We need the bar at the front of the robot that implements clamp onto.

The customers' clamps fit a bar 177.8 mm high and 101.6 mm deep, and that can't change. Each clamp squeezes the bar front to back with 12 kN, through a 40 mm wide strap that bears along the upper and lower edges. People will also want to clamp tools outside the supports.

Datum is the middle of the bar. Behind it stand two uprights at x = ±365 mm. Between each upright and the bar goes a welded-on pad, 60 mm wide and 12 mm thick, with tapped M12 holes 55 mm above and below the middle. The bolts come from behind and poke 7 mm out of the pads toward the bar.

The load is 1,000 N anywhere along the bar, with three times that in jolts. 25 a year, outdoors.

With the outside fixed by the clamps, rectangular steel tube is the obvious stock. Bending hardly matters: 3,000 N in the middle of 730 mm is 548 N m, or 4 MPa. The wall is settled by the clamps. The top and bottom walls carry their squeeze, and 12,000 N / (2 × 40 × 4.8 mm) gives 31 MPa with a 4.8 mm wall. But the tube's corners are rounded to 7.2 mm, so the straps bear 4.8 mm inside the middle of those walls and bend them too: 6,000 N × 4.8 mm / (40 × 4.8² / 6 mm³) is 188 MPa, if the 40 mm under the strap get no help from the steel beside them. Together that's 219 MPa at worst, against a yield of 235 MPa for S235. The bar stands the 12 kN, but there's little to spare for a clamp tightened by a strong student, so the clamps must be tightened with a torque wrench, to no more than their 12 kN. For welding the pads on, the wall is thick enough.

At 960 mm long, the bar runs 85 mm past each pad, room for a 40 mm strap outside the uprights.

Four 14 mm holes go through the back wall only, at x = ±365 and 55 mm above and below the middle. They let the bolts' ends in, and the front face stays whole.

Saw to length, break the edges of the open ends inside and out, drill in a jig, weld the pads on and paint.

The part in FreeCAD (millimetres):

```python
"""Toolbar."""

import FreeCAD as App
import Part
from FreeCAD import Vector


def corners(x, y):
    return [(x, y), (x, -y), (-x, y), (-x, -y)]


WALL = 3
CORNER = 1.5  # outer corner radius of a tube, in walls
EDGE_BREAK = 0.25  # chamfer on the cut edges that a hand meets, dressed at the bench
RAIL_X = 365
TOOLBAR_BOLT = 55
TOOLBAR = (960, 101.6, 177.8)
TOOLBAR_WALL = 4.8


def rounded_bar(length, width, height, radius):
    """A bar along X, centred on the origin, with its long edges rounded."""
    box = Part.makeBox(length, width, height, Vector(-length / 2, -width / 2, -height / 2))
    long_edges = [e for e in box.Edges if abs(e.CenterOfMass.x) < 1e-6]
    return box.makeFillet(radius, long_edges)


def tube(length, width, height=None, wall=WALL):
    height = height or width
    outer = rounded_bar(length, width, height, CORNER * wall)
    inner = rounded_bar(length, width - 2 * wall, height - 2 * wall, (CORNER - 1) * wall)
    return outer.cut(inner)


def break_edges(shape, x, size=EDGE_BREAK):
    """Chamfers the cut edges round a tube's ends, at -x and x."""
    if not size:
        return shape
    edges = [e for e in shape.Edges if abs(abs(e.CenterOfMass.x) - x) < 1e-6]
    return shape.makeChamfer(size, edges)


bar = tube(*TOOLBAR, TOOLBAR_WALL)
bar = break_edges(bar, TOOLBAR[0] / 2)

# bolt holes through the wall on the +Y side only
holes = [
    Part.makeCylinder(14 / 2, TOOLBAR_WALL + 1, Vector(x, TOOLBAR[1] / 2, z), Vector(0, -1, 0))
    for x, z in corners(RAIL_X, TOOLBAR_BOLT)
]
bar = bar.cut(holes)

result = bar
Part.show(result)
```
